- Closes and seals the upper end of a light curtain bar, carries a cable socket and takes the mounting bracket.
- Datum: housing end face, 38 × 50 mm; x from its centre, y from its front.
- Housing: screw channels for 2.9 mm thread-forming screws at x ±15, y 14 and 45.
- Gasket: silicone, 4 mm thick, 36.2 × 48.2 mm, wanted at 20% squeeze. It also seals the window's end, y 2.6 to 4.6.
- Optical stack: ends 3.1 mm inside the housing, with feet at x ±10 to ±16.3, y 23.6 to 25.6. Leave 0.8 mm play. Tongues at x ±7 to ±11.4 stand 1.8 mm proud of it.
- Socket at x 0, y 30: M10 tail, 9 mm across flats, 11.5 mm long; 10 × 1 O-ring; nut 12 × 2.5 mm.
- Bracket: M3 screws at x ±13.5, y 30; 18 mm centre hole.
- Loads: 100 N cable pull; about 20 N from the optical stack in a 10 g shock.
- IP65, −10 to 55 °C. 10,000 a year.

The cap must seal, locate and carry load in one piece, so it is moulded in PA6-GF30. Everything, the screw bays included, draws along one axis, so the tool needs no slide.

- The gasket recess is 3.2 mm deep, which squeezes 4 mm by 20%. An outer rim bottoms on the housing and stops further squeeze, except at the window. There 326 mm of acrylic outgrows the aluminium housing by 0.27 mm an end from 20 to 55 °C and shrinks back 0.23 mm at −10 °C, so the squeeze runs from 14 to 27%.
- The front wall is 5 mm thick, so it backs the window's whole end.
- The inner room passes inside the four screws, which therefore need no seals.
- Screw seats lie 10.5 mm up; a 19 mm screw then reaches 8.5 mm into its channel.
- Two ribbed fingers stand 2.3 mm into the housing: 3.1 − 2.3 = 0.8 mm play. They start at x 12, outside the tongues.
- A 17 mm neck enters the bracket's hole. The wall there is 8 mm, which leaves 3.5 mm of tail for the nut. The hole has matching flats, and its O-ring seat is 0.8 mm deep.
- Bosses take M3 inserts 5 mm long.

CAD program (CadQuery, mm):

```python
"""Top cap, drawn upside down: the housing's end face is z = 0, and +z points down into the housing."""

import math

import cadquery as cq

WIDTH = 38
DEPTH = 50
CORNER_R = 3
SCREW_X = 15
SCREW_YS = (14, 45)
SCREWS = [(side * SCREW_X, y) for y in SCREW_YS for side in (-1, 1)]
TOP_H = 19
TOP_SEAT = 10.5
CAP_R, BAY_R, DRAFT, RIB_DRAFT = 2, 3.5, 1, 0.5
CAP_WALL, CAP_FRONT, CAP_RIM, CAP_BOSS_R, SCREW_HOLE = 3, 5, 0.8, 5.3, 3.4  # the front wall backs the window's whole end
GASKET_ROOM = 3.2
STOP_X = 12.8
STOP_W = 1.6
TOP_STOP_H = 2.3
NECK_D, NECK_H, NECK_Y = 17, 5, 30
INSERT_D, INSERT_L, INSERT_PITCH = 4, 5, 27  # two M3 for the end bracket
INSERTS = [(side * INSERT_PITCH / 2, NECK_Y) for side in (-1, 1)]
TAIL_FLAT = 0.5
TAIL_HOLE = 10.3
RING_SEAT_D = 12.6
RING_ROOM = 0.8
FLOOR_Y = 25.6
FLOOR_T = 2


def both_sides(x, y):
    return [(-x, y), (x, y)]


def rounded_rects(width, depth, radius, points):
    return cq.Sketch().push(points).rect(width, depth).reset().vertices().fillet(radius).reset()


def screw_bays(radius):
    """Room round the cap screws: the front pair opens sideways, the rear pair to the corners."""
    reach = 6
    size = reach + 2 * radius
    rear = both_sides(SCREW_X + reach / 2, SCREW_YS[1] + reach / 2)
    front = both_sides(SCREW_X + reach / 2, SCREW_YS[0])
    return rounded_rects(size, size, radius, rear).push(front).slot(reach, 2 * radius).reset()


def inner_room(plane, wall, front, boss_r):
    """Outline of the sealed room, which passes inside the four screws."""
    x, back = WIDTH / 2 - wall, DEPTH - wall
    y0, y1 = SCREW_YS
    dy = math.sqrt(boss_r**2 - (x - SCREW_X) ** 2)
    back_x = SCREW_X - math.sqrt(boss_r**2 - (back - y1) ** 2)
    boss_x = SCREW_X - boss_r
    return (
        plane.moveTo(-x, front)
        .lineTo(x, front)
        .lineTo(x, y0 - dy)
        .threePointArc((boss_x, y0), (x, y0 + dy))
        .lineTo(x, y1 - dy)
        .threePointArc((boss_x, y1), (back_x, back))
        .lineTo(-back_x, back)
        .threePointArc((-boss_x, y1), (-x, y1 - dy))
        .lineTo(-x, y0 + dy)
        .threePointArc((-boss_x, y0), (-x, y0 - dy))
        .close()
        .offset2D(-1.6)  # in and out again rounds the corners
        .offset2D(1.6)
    )


def tail_section(d):
    """A connector's tail, or its hole: two flats keep it from turning."""
    return cq.Sketch().circle(d / 2).rect(d - 2 * TAIL_FLAT, 2 * d, mode="i")


def level(z, y=0):
    return cq.Workplane("XY", origin=(0, y, z))


height = TOP_H
seat = TOP_SEAT
stop_h = TOP_STOP_H

floor = CAP_WALL - height
rib_y, rib_x, wall_x = FLOOR_Y - FLOOR_T / 2, STOP_X - STOP_W / 2, WIDTH / 2 - CAP_WALL / 2

cap = (
    level(0)
    .placeSketch(rounded_rects(WIDTH, DEPTH, CAP_R, [(0, DEPTH / 2)]))
    .extrude(-height, taper=DRAFT)
    .faces("<Z")
    .edges()
    .fillet(0.8)
)
neck = level(-height, NECK_Y).circle(NECK_D / 2).extrude(-NECK_H, taper=DRAFT)
cap = cap.union(neck).faces("<Z").edges().fillet(1.2)

# gasket recess
recess = rounded_rects(WIDTH - 2 * CAP_RIM, DEPTH - 2 * CAP_RIM, CORNER_R - CAP_RIM, [(0, DEPTH / 2)])
cap = cap.cut(level(0).placeSketch(recess).extrude(-GASKET_ROOM, taper=DRAFT))

room = inner_room(level(-GASKET_ROOM), CAP_WALL, CAP_FRONT, CAP_BOSS_R).extrude(floor + GASKET_ROOM, taper=DRAFT)
cap = (
    cap.cut(room)
    .edges(cq.selectors.BoxSelector((-WIDTH, -DEPTH, floor - 0.01), (WIDTH, 2 * DEPTH, floor + 0.01)))
    .fillet(0.8)
)

# insert bosses
bosses = rounded_rects(
    2 * INSERT_D,
    NECK_Y + INSERT_D - rib_y,
    1.5,
    both_sides(INSERT_PITCH / 2, (rib_y + NECK_Y + INSERT_D) / 2),
)
cap = cap.union(level(floor).placeSketch(bosses).extrude(INSERT_L + 0.5, taper=DRAFT))

# ribs under the module stops
ribs = (
    level(floor)
    .pushPoints(both_sides((rib_x - 0.5 + wall_x) / 2, rib_y))
    .rect(wall_x - rib_x + 0.5, 2.5)
    .extrude(-floor - GASKET_ROOM, taper=RIB_DRAFT)
)
stops = (
    level(-GASKET_ROOM)
    .pushPoints(both_sides(STOP_X, rib_y))
    .rect(STOP_W, 1.8)
    .extrude(GASKET_ROOM + stop_h, taper=DRAFT)
)
cap = cap.union(ribs).union(stops)

cap = cap.cut(level(-height).placeSketch(screw_bays(BAY_R)).extrude(height - seat, taper=DRAFT))
for x, y in SCREWS:
    hole = cq.Solid.makeCone(SCREW_HOLE / 2, SCREW_HOLE / 2 + 0.15, seat, cq.Vector(x, y, -seat))
    cap = cap.cut(cq.Workplane(obj=hole))
cap = cap.cut(level(-height).pushPoints(INSERTS).circle(INSERT_D / 2).extrude(INSERT_L + 1.5))

tail = level(floor, NECK_Y).placeSketch(tail_section(TAIL_HOLE)).extrude(-NECK_H - CAP_WALL, taper=RIB_DRAFT)
ring_seat = level(-height - NECK_H, NECK_Y).circle(RING_SEAT_D / 2).extrude(RING_ROOM)
cap = cap.cut(tail).cut(ring_seat)

result = cap
```
